- Carries a robot's wrist from its elbow joint. Datum: the elbow axis is z, the forearm's centreline is x, and they cross at 0.
- Elbow side: the joint's output flange, 113.97 mm across, comes down along z from z = 79 and must stop at z = 67. Twelve M4 countersunk screws and a 4 mm pin (at +y) enter it radially at z = 72.5.
- Wrist side: a socket with its mouth at x = 267, 76 mm bore, 9 mm deep, 86 mm outside. Eight M3 screws enter radially at x = 272, and a 3 mm pin at +y.
- At both ends an O-ring of 1 mm cord lies in the corner of the socket, where the chamfered tip of the spigot squeezes it, and a steel trim band 0.5 mm thick closes round the socket over the screws.
- The elbow joint's housing, 126 mm across, turns above z = 80; beside it the upper arm swings past above z = 87.
- Load: 204 N m peak at the elbow.
- A 5.5 mm cable bundle passes inside from one end to the other; its cores bend to 7 mm radius at least.
- IP54, 0 to 50 °C; 1,000 needed yearly.

The load enters along z and leaves along x, so the part is a tube with a swept bend. It is hollow for the cables and stays below z = 79, 1 mm clear of the elbow joint's housing and 8 mm clear of the upper arm.

A356, gravity die cast, suits 1,000 a year. The inside bends, and just before the wrist it is wider than at its mouth there, so no steel core could be drawn out; a sand core forms it.

Round sections taper from 126 mm at the elbow to 70 mm, then grow to 86 mm to meet the wrist. The wall is 4 mm along most of the length. Even if the whole 204 N m reached the 70 mm section, it would see 204,000 / 12,950 = 16 MPa. The ends thicken to carry the machined fits: a 114 mm socket with a ledge on which the elbow's flange stops, and a 75.97 mm spigot 8.5 mm long. The spigot's pin slot leaves 0.4 mm each way along x, so the shoulder alone sets the length.

The model, in FreeCAD:

```python
"""Forearm."""

import math

import FreeCAD as App
import Part
from FreeCAD import Vector

FOREARM = 322
FOREARM_OFFSET = 150  # from the upper arm's plane back to the forearm's
GAP = 1  # between a housing and the link that it turns
SOCKET_FIT = 0.03  # play of a spigot between links, where the radial screws close it and clamp
SNUG = 0.02  # the same for what carries an encoder ring
BREAK = 0.5  # lead-in chamfer, and the break of a cut edge on a cast skin
EDGE = 0.3  # break of a socket's lip, and of the shoulder that meets it
SEAL_CHAMFER = 1.35
BAND_T = 0.5
LIP = 1  # at the mouth of a socket; it keeps the trim band in its seat
SINK = 0.25  # radial screws and pins lie this far under the band
PIN_ANGLE, PIN_FLOAT = 90, 0.4  # of the clocking pin in a socket, and its room each way along the slot in the spigot
CLEAR = {2: 2.4, 2.5: 2.9, 3: 3.4, 4: 4.5, 5: 5.5, 6: 6.6, 8: 9}
CSK = 2.24  # ISO 10642 head over thread


class Joint:
    """Sizes of a joint: large for J1 to J3, small for J4 to J6. z runs from the output to the cap, x along the branch."""

    def __init__(self, name):
        pick = lambda large, small: large if name == "Large" else small
        # Outside
        self.r = pick(63, 43)
        self.end = pick(-70, -64)  # output end of the housing
        self.branch = pick(79, 55)  # mouth of the branch
        self.band = pick(12, 9)  # width of the trim band, depth of the socket under it
        # Socket and output flange
        self.spigot = pick(114, 76)
        self.m, self.n = pick(4, 3), pick(12, 8)  # thread of each ring of screws, and count of the radial ones
        self.pin_l = pick(10, 8)
        self.arm_bore = pick(98, 62)


LARGE, SMALL = Joint("Large"), Joint("Small")
ARM_WALL = 4
FOREARM_MOUTH = FOREARM_OFFSET + LARGE.end - GAP
FOREARM_END = FOREARM - SMALL.branch
BEND = [((63, 67), (-63, 67)), ((63.3, 61), (-61, 50)), ((64.5, 56), (-55, 32)), ((67, 51.5), (-44, 14)),
        ((71, 47.5), (-28, -3)), ((77, 44.5), (-6, -17)), ((86, 42), (22, -27.5)), ((99, 40), (56, -33)),
        ((118, 38), (94, -35)), ((142, 36), (132, -35)), ((168, 35), (166, -35)), ((194, 35), (194, -35)),
        ((218, 35), (218, -35)), ((238, 37), (238, -37)), ((254, 41.5), (254, -41.5)), ((FOREARM_END, 43), (FOREARM_END, -43))]
FOREARM_WALLS = [8.5, 6, 4.5, *[ARM_WALL] * 10, 4.5, 7.5, 12]  # at each section


def polar(r, angle, z=0):
    return r * math.cos(math.radians(angle)), r * math.sin(math.radians(angle)), z


def broken(corners):
    """The outline through corners (r, z); a third number is that corner's chamfer."""
    points = []
    for k, (r, z, *size) in enumerate(corners):
        for other in (corners[k - 1], corners[(k + 1) % len(corners)]) if size else ():
            share = size[0] / math.dist((r, z), other[:2])
            points.append((r + (other[0] - r) * share, z + (other[1] - z) * share))
        points += [] if size else [(r, z)]
    return points


def turned(corners):
    """The outline through those corners, revolved around z."""
    points = [Vector(r, 0, z) for r, z in broken(corners)]
    face = Part.Face(Part.makePolygon(points + points[:1]))
    return face.revolve(Vector(0, 0, 0), Vector(0, 0, 1), 360)


def placed(shape, place):
    return shape.transformed(place.toMatrix())


def radial(r, angle, z):
    """A place on a round wall, with z pointing outward."""
    turn = App.Rotation(Vector(0, 0, 1), angle) * App.Rotation(Vector(0, 1, 0), 90)
    return App.Placement(Vector(*polar(r, angle, z)), turn)


def drill(shape, places, d, depth, above=0):
    """Holes of that depth under each place, which start so far above it."""
    hole = Part.makeCylinder(d / 2, depth + above, Vector(0, 0, -depth))
    return shape.cut([placed(hole, place) for place in places])


def break_rim(shape, face, r, size):
    """Chamfers a cut face where it meets a round skin of that radius; the metal lies toward the face's z."""
    return shape.cut(placed(turned([(r - size - 0.2, -0.2), (r + 1, -0.2), (r + 1, size + 1)]), face))


def radial_screws(j):
    return [radial(j.r - BAND_T - SINK, 360 * (k + 0.5) / j.n, -(j.band + LIP) / 2) for k in range(j.n)]


def radial_pin(j):
    return radial(j.r - BAND_T - SINK, PIN_ANGLE, -(j.band + LIP) / 2)


def socket_section(j):
    """The wall of a socket: bore, mouth, lip and the band's seat."""
    seat, bore = j.r - BAND_T, j.spigot / 2
    return [(bore, -j.band), (bore, 0, BREAK), (j.r, 0, EDGE), (j.r, -LIP), (seat, -LIP), (seat, -j.band)]


def drill_socket(shape, j):
    wall, head = j.r - j.spigot / 2 + 0.5, CSK * j.m / 2
    shape = drill(shape, radial_screws(j), CLEAR[j.m], wall)
    sink = Part.makeCone(j.m / 2, head + 1, head + 1 - j.m / 2, Vector(0, 0, j.m / 2 - head))
    shape = shape.cut([placed(sink, place) for place in radial_screws(j)])
    return drill(shape, [radial_pin(j)], j.m, wall, above=1)


def slot(shape, place, wide, room, depth):
    """For a pin, which has so much room each way along the place's x."""
    r = (wide + SNUG) / 2
    outline = Part.Wire([
        Part.LineSegment(Vector(-room, -r, 0), Vector(room, -r, 0)).toShape(),
        Part.Arc(Vector(room, -r, 0), Vector(room + r, 0, 0), Vector(room, r, 0)).toShape(),
        Part.LineSegment(Vector(room, r, 0), Vector(-room, r, 0)).toShape(),
        Part.Arc(Vector(-room, r, 0), Vector(-room - r, 0, 0), Vector(-room, -r, 0)).toShape(),
    ])
    return shape.cut(placed(Part.Face(outline).extrude(Vector(0, 0, -depth)), place))


def slot_depth(j):
    return j.pin_l + 0.3


def drill_spigot(shape, j, bore):
    """Threads through a spigot, and the slot in which the pin clocks it; the stop alone places it along its axis."""
    shape = drill(shape, radial_screws(j), j.m, j.r - bore / 2 + 1)
    return slot(shape, radial_pin(j), j.m, PIN_FLOAT, slot_depth(j))


def spigot_outline(j):
    """An arm's spigot from its shoulder to its tip, as (z, r)."""
    r, tip, lead = (j.spigot - SOCKET_FIT) / 2, BREAK - j.band, SEAL_CHAMFER - BREAK
    return [(0, r), (tip + lead, r), (tip, r - lead)]


ELBOW_SOCKET = App.Placement(Vector(0, 0, FOREARM_MOUTH), App.Rotation())
WRIST_SOCKET = App.Placement(Vector(FOREARM_END, 0, 0), App.Rotation(Vector(0, 1, 0), -90))


def horn(hollow=False):
    """The forearm's body through its round sections, or the room in it."""
    rails = [[], []]
    for (inner, outer), wall in zip(BEND, FOREARM_WALLS):
        a, b = Vector(inner[0], 0, inner[1]), Vector(outer[0], 0, outer[1])
        step = (b - a).normalize() * (wall if hollow else 0)
        rails[0].append(a + step)
        rails[1].append(b - step)
    knots, rows = [float(k) for k in range(len(BEND))], 2 * len(BEND) - 2
    inner, outer = Part.BSplineCurve(), Part.BSplineCurve()
    inner.interpolate(Points=rails[0], Parameters=knots)
    outer.interpolate(Points=rails[1], Parameters=knots)
    grid = []
    for k in range(rows + 1):
        a, b = (rail.value(knots[-1] * k / rows) for rail in (inner, outer))
        middle, half = (a + b) * 0.5, (a - b) * 0.5
        grid.append([middle + half * x + Vector(0, half.Length * y, 0) for x, y, _ in (polar(1, 10 * n) for n in range(19))])
    surface = Part.BSplineSurface()
    surface.approximate(grid, 3, 4, 2, 0.005, ParamType="ChordLength")
    side = surface.toShape()
    sides = [side, side.mirror(Vector(0, 0, 0), Vector(0, 1, 0))]
    top = [max(face.Edges, key=lambda e: e.CenterOfMass.z) for face in sides]
    end = [max(face.Edges, key=lambda e: e.CenterOfMass.x) for face in sides]
    skin = Part.makeCompound([*sides, Part.Face(Part.Wire(top)), Part.Face(Part.Wire(end))])
    skin.sewShape()
    return Part.Solid(skin.Shells[0])


socket = drill_socket(turned(socket_section(LARGE)), LARGE)

spigot = [(r, z) for z, r in spigot_outline(SMALL)]
wrist = turned([*spigot, (SMALL.arm_bore / 2 + 0.3, spigot[-1][1]), (SMALL.arm_bore / 2 + 0.3, 0)])
wrist = drill_spigot(wrist, SMALL, SMALL.arm_bore)

arm = horn().cut(horn(hollow=True))
arm = arm.fuse([placed(socket, ELBOW_SOCKET), placed(wrist, WRIST_SOCKET)])
arm = break_rim(arm, WRIST_SOCKET, SMALL.r, EDGE)

result = arm
Part.show(result)
```
